Body of a prosthetic foot's shock unit, 1,500 a year. In mm: z along the shin, y forward from its axis.

- A 22 shaft slides 15 and turns 10 degrees each way in two bushes, 25 × 15, centred at z 124.5 and 169.7. Above them sits a 28 × 4 wiper.
- Under the lower bush, 28.8 washers bear upward at z 116.9. An M30 × 1 plug with a 32 sealing head closes the end at z 92.
- An elastic ring seats at z 172: bead radius 25.2 under a 60 degree undercut, sixteen lobes on radius 21.7.
- A collar, its ceiling at z 194, must land after 15. Its two dogs, front and rear, radius 15.3 to 19 and 49.5 degrees long, reach z 176 and stop the twist.
- The keel's flat shank, top at z 166.8, lies against y -25 with M12 at z 153.5 and M10 at z 124.5.

Loads: 520 N m bending, 50 N m twist. The ring's air must escape; water must stay out.

Bores, slots and undercuts fill this part, so it is milled from 7075 billet in three set-ups, then tumbled and anodised.

The barrel is 35.5 mm across. The dogs' slots reach a radius of 19.2 mm, outside that barrel, so a front rib 22.4 mm wide and a rear boss 28 mm wide carry them. The slots run down to z 160.5, which leaves the dogs 0.5 mm at full stroke, and their ends stop the twist at 10 degrees.

A spigot in the ring's seat ends at z 179, where the collar lands after 15 mm. A thinner sleeve rises from it to z 182.5 and holds the wiper.

The boss gives the keel its flat seat and the screws their thread. A grease well between the bushes is set 1 mm forward, away from the screws.

Air leaves through a 5 mm hole from the rear slot, past a filter seat, into a channel that the keel covers. It opens at the foot of the boss, so water runs out.

The part in CadQuery (millimetres):

```python
"""Housing."""

import cadquery as cq
import math

STROKE = 15
TWIST = 10  # each way, to where the collar's dogs meet the ends of their slots
BARREL_Z = 92
FLANGE_Z = 174
COLLAR_Z = 192
SHANK_Y = -25
BOLT_Z, BOLT_PITCH = 153.5, 29
BOLTS = {12: BOLT_Z, 10: BOLT_Z - BOLT_PITCH}
BARREL_R, EDGE_BREAK = 17.75, 0.3
FLANGE_R = 27.4
FLARE, FLARE_R = 15.5, 105
RIB_W, BOSS_W = 22.4, 28
BOSS_Z, BOSS_R = 111.5, 12
COVE_Z, COVE_R, BLEND_R = 168.2, 10.2, 11
EGG = 21  # the flange's rear flanks are struck from centres this far across the axis
LIP_Y, LIP_Z = -30.5, 167
LIP_BEVEL = (2.5, 2)
CROWN_R, CROWN = 27.8, 16
DISH = 2
LOBES, LOBE_R, LOBE_W, LOBE_ARC, LOBE_H = 16, 21.7, 3.4, 7, 3
LOBE_ANGLES = [(k + 0.5) * 360 / LOBES for k in range(LOBES)]
FLOOR_Z, CEILING_Z = FLANGE_Z - DISH, COLLAR_Z + DISH
DISH_R, DOVETAIL, DOVETAIL_H = 25.2, 60, 1.5
MOUTH_R = DISH_R - DOVETAIL_H / math.tan(math.radians(DOVETAIL))
VENT_X, VENT_Z, VENT_D, VENT_DEPTH = 8.5, 162.5, 5, 9.5
FILTER_T = 1.5
FILTER_SEAT_D = 7.8
CHANNEL_X, CHANNEL_W, CHANNEL_DEPTH = 10.5, 3, 2
SHAFT_END_Z = 111
BUSH_D = 25
WIPER_D = 28
WIPER_GROOVE_W, WIPER_RIM_D, WIPER_RIM_T = 4.2, 26, 1  # its groove to ISO 6195 type C, under a rim that is opened to pass the bush
WELL_D, WELL_Y, WELL_Z = 28.5, 1, (134, 158.5)  # grease well between the bushes, set forward, off the bolts' threads
SPIGOT_D, SPIGOT_Z = 37, CEILING_Z - STROKE  # the collar lands on its 210 mm2 at full stroke
SLEEVE_D, SLEEVE_Z = 29.6, 182.5  # carries the wiper on up into the collar's bore
LEAD_IN, SEAL_LEAD_ANGLE, SLEEVE_BREAK = 0.5, 30, 0.2
WIPER_RIM_Z = SLEEVE_Z - WIPER_RIM_T
WIPER_Z = WIPER_RIM_Z - WIPER_GROOVE_W
DOG_R, DOG_W, DOG_ARC, DOG_ANGLES = 17, 4, 36, (90, 270)
DOG_BITE, DOG_PLAY, DOG_END_PLAY = 3, 0.2, 0.5
DOG_Z = SPIGOT_Z - DOG_BITE
SLOT_W = DOG_W + 2 * DOG_PLAY
SLOT_ARC = DOG_ARC + 2 * (TWIST - math.degrees(DOG_PLAY / DOG_R))
SLOT_Z = DOG_Z - STROKE - DOG_END_PLAY
CLIP_MARGIN = 2
CLIP_T = 1.2
STOP_T = 1.2
REBOUND_T = 1.5
CLIP_Z = SHAFT_END_Z + CLIP_MARGIN
STOP_Z = CLIP_Z + CLIP_T
SHOULDER_Z = STOP_Z + STOP_T + REBOUND_T
PLUG_THREAD = 30
PLUG_PITCH = 1
TAPPED_L = 15
CHAMBER_D = PLUG_THREAD - PLUG_PITCH
SEAL_D, SEAL_L = 32, 5
UP = (True, True, False)
WIDE = 40


def arc_slots(r, width, arc, angles, z):
    """Round-ended arcs about the shin's axis at height z, one across each angle."""
    spines = [
        cq.Edge.makeCircle(r, cq.Vector(0, 0, z), cq.Vector(0, 0, 1), angle - arc / 2, angle + arc / 2)
        for angle in angles
    ]
    return cq.Workplane("XY", origin=(0, 0, z)).newObject(spines).toPending().offset2D(width / 2)


def turned(points):
    """The solid turned about the shin's axis from a profile of (radius, z) points."""
    return cq.Workplane("XZ").polyline(points).close().revolve(360, (0, 0, 0), (0, 1, 0))


def flare_r(z):
    """Radius of the housing's cone at height z."""
    return FLANGE_R - (FLANGE_Z - z) * math.tan(math.radians(FLARE))


def housing_envelope():
    """The flared front, and the flange drawn out to an egg behind the axis."""
    flare = math.radians(FLARE)
    foot_z = FLANGE_Z - (FLANGE_R - BARREL_R) / math.tan(flare)
    egg_z = COVE_Z - COVE_R - 1
    right, left = (
        cq.Workplane(obj=cq.Solid.makeCone(
            EGG + flare_r(egg_z), EGG + FLANGE_R, FLANGE_Z - egg_z, pnt=cq.Vector(x, 0, egg_z)))
        for x in (EGG, -EGG)
    )
    below = cq.Workplane("XY", origin=(0, 0, BARREL_Z)).box(2 * WIDE, 2 * WIDE, egg_z - BARREL_Z, centered=UP)
    behind = cq.Workplane("XY", origin=(0, -2 * WIDE, BARREL_Z)).box(
        4 * WIDE, 2 * WIDE, FLANGE_Z - BARREL_Z, centered=(True, False, False))
    rear = right.intersect(left).union(below).intersect(behind)

    reach = FLARE_R * math.tan(flare / 2)
    front = (
        cq.Workplane("XZ")
        .moveTo(0, BARREL_Z)
        .lineTo(BARREL_R, BARREL_Z)
        .lineTo(BARREL_R, foot_z - reach)
        .tangentArcPoint((BARREL_R + reach * math.sin(flare), foot_z + reach * math.cos(flare)), relative=False)
        .lineTo(FLANGE_R, FLANGE_Z)
        .lineTo(0, FLANGE_Z)
        .close()
        .revolve(180, (0, 0, 0), (0, 1, 0))
    )
    return rear.union(front)


def meets_barrel(edge):
    """Whether the edge is one where the rib or the boss leaves the barrel."""
    mid = edge.positionAt(0.5)
    return (abs(math.hypot(mid.x, mid.y) - BARREL_R) < 1e-3
            and BARREL_Z < mid.z < COVE_Z - 1 and abs(mid.y) > 1)


def meets_flange(edge):
    """Whether the edge is one where the barrel, the rib or the boss runs into the flange."""
    mid = edge.positionAt(0.5)
    return abs(mid.z - COVE_Z) < 1e-3 and abs(mid.x) < WIDE and abs(mid.y) < 2 * WIDE - 1


def housing_outside():
    # Barrel with front rib and rear boss, blended into each other and coved under the flange
    foot = cq.Workplane("XY", origin=(0, 0, BARREL_Z - BLEND_R))
    height = COVE_Z - BARREL_Z + BLEND_R
    rib = foot.box(RIB_W, 2 * WIDE, height, centered=(True, False, False))
    boss = (
        cq.Workplane("XZ")
        .moveTo(BOSS_W / 2, COVE_Z)
        .lineTo(BOSS_W / 2, BOSS_Z + BOSS_R)
        .tangentArcPoint((BOSS_W / 2 - BOSS_R, BOSS_Z), relative=False)
        .lineTo(BOSS_R - BOSS_W / 2, BOSS_Z)
        .tangentArcPoint((-BOSS_W / 2, BOSS_Z + BOSS_R), relative=False)
        .lineTo(-BOSS_W / 2, COVE_Z)
        .close()
        .extrude(2 * WIDE)
    )
    flange = cq.Workplane("XY", origin=(0, 0, COVE_Z)).box(4 * WIDE, 4 * WIDE, FLANGE_Z - COVE_Z + 1, centered=UP)
    outside = (
        foot.circle(BARREL_R)
        .extrude(height)
        .union(rib)
        .union(boss)
        .edges()
        .filter(meets_barrel)
        .fillet(BLEND_R)
        .union(flange)
        .edges()
        .filter(meets_flange)
        .fillet(COVE_R)
        .intersect(housing_envelope())
    )
    # Seat for the keel under the flange's bevelled lip
    keel = (
        cq.Workplane("YZ")
        .polyline([(SHANK_Y, BARREL_Z), (SHANK_Y, LIP_Z), (LIP_Y, LIP_Z), (LIP_Y, FLANGE_Z - LIP_BEVEL[1]),
                   (LIP_Y + LIP_BEVEL[0], FLANGE_Z), (-2 * WIDE, FLANGE_Z), (-2 * WIDE, BARREL_Z)])
        .close()
        .extrude(WIDE, both=True)
    )
    crown = turned([(CROWN_R, FLANGE_Z), (WIDE, FLANGE_Z - (WIDE - CROWN_R) * math.tan(math.radians(CROWN))),
                    (WIDE, FLANGE_Z)])
    return outside.cut(keel).cut(crown)


housing = housing_outside().faces("<Z").edges().chamfer(EDGE_BREAK)

# The ring's dish, with spigot and sleeve in its middle and the lobe pockets in its floor
dish = turned([(0, FLOOR_Z), (DISH_R, FLOOR_Z), (MOUTH_R, FLOOR_Z + DOVETAIL_H),
               (MOUTH_R + DISH - DOVETAIL_H, FLANGE_Z), (0, FLANGE_Z)])
spigot = cq.Workplane("XY", origin=(0, 0, FLOOR_Z)).circle(SPIGOT_D / 2).extrude(SPIGOT_Z - FLOOR_Z)
sleeve = cq.Workplane("XY", origin=(0, 0, FLOOR_Z)).circle(SLEEVE_D / 2).extrude(SLEEVE_Z - FLOOR_Z)
housing = housing.cut(dish).union(spigot).union(sleeve).edges(">Z").chamfer(SLEEVE_BREAK)
housing = housing.cut(arc_slots(LOBE_R, LOBE_W, LOBE_ARC, LOBE_ANGLES, FLOOR_Z).extrude(-LOBE_H))

# The dogs' slots go down into the front rib and the rear boss
housing = housing.cut(arc_slots(DOG_R, SLOT_W, SLOT_ARC, DOG_ANGLES, SLOT_Z).extrude(SPIGOT_Z - SLOT_Z))

# Bores from the top: wiper, bushes, stop chamber, plug thread, seal
housing = housing.cut(turned([
    (0, SLEEVE_Z), (WIPER_RIM_D / 2 + EDGE_BREAK, SLEEVE_Z), (WIPER_RIM_D / 2, SLEEVE_Z - EDGE_BREAK),
    (WIPER_RIM_D / 2, WIPER_RIM_Z), (WIPER_D / 2, WIPER_RIM_Z), (WIPER_D / 2, WIPER_Z),
    (BUSH_D / 2 + EDGE_BREAK, WIPER_Z), (BUSH_D / 2, WIPER_Z - EDGE_BREAK),
    (BUSH_D / 2, SHOULDER_Z + EDGE_BREAK), (BUSH_D / 2 + EDGE_BREAK, SHOULDER_Z), (CHAMBER_D / 2, SHOULDER_Z),
    (CHAMBER_D / 2, BARREL_Z + SEAL_L + TAPPED_L), (PLUG_THREAD / 2, BARREL_Z + SEAL_L + TAPPED_L),
    (PLUG_THREAD / 2, BARREL_Z + SEAL_L), (SEAL_D / 2, BARREL_Z + SEAL_L),
    (SEAL_D / 2, BARREL_Z + LEAD_IN / math.tan(math.radians(SEAL_LEAD_ANGLE))),
    (SEAL_D / 2 + LEAD_IN, BARREL_Z), (0, BARREL_Z),
]))
seat = cq.Workplane("XZ", origin=(0, SHANK_Y, 0))
for size, bolt_z in BOLTS.items():
    housing = housing.copyWorkplane(seat).pushPoints([(0, bolt_z)]).hole(size, -SHANK_Y)
well = cq.Workplane("XY", origin=(0, WELL_Y, WELL_Z[0])).circle(WELL_D / 2).extrude(WELL_Z[1] - WELL_Z[0])
housing = housing.cut(well)

# Vent in the keel's seat: a hole into the rear slot, the filter's seat, and the channel down to the end of the boss
housing = (
    housing.copyWorkplane(seat)
    .pushPoints([(VENT_X, VENT_Z)])
    .cboreHole(VENT_D, FILTER_SEAT_D, CHANNEL_DEPTH + FILTER_T, VENT_DEPTH)
)
channel = (
    seat.pushPoints([(CHANNEL_X, (VENT_Z + BOSS_Z) / 2)])
    .slot2D(VENT_Z - BOSS_Z + CHANNEL_W, CHANNEL_W, 90)
    .extrude(-CHANNEL_DEPTH)
)
housing = housing.cut(channel)

result = housing
```
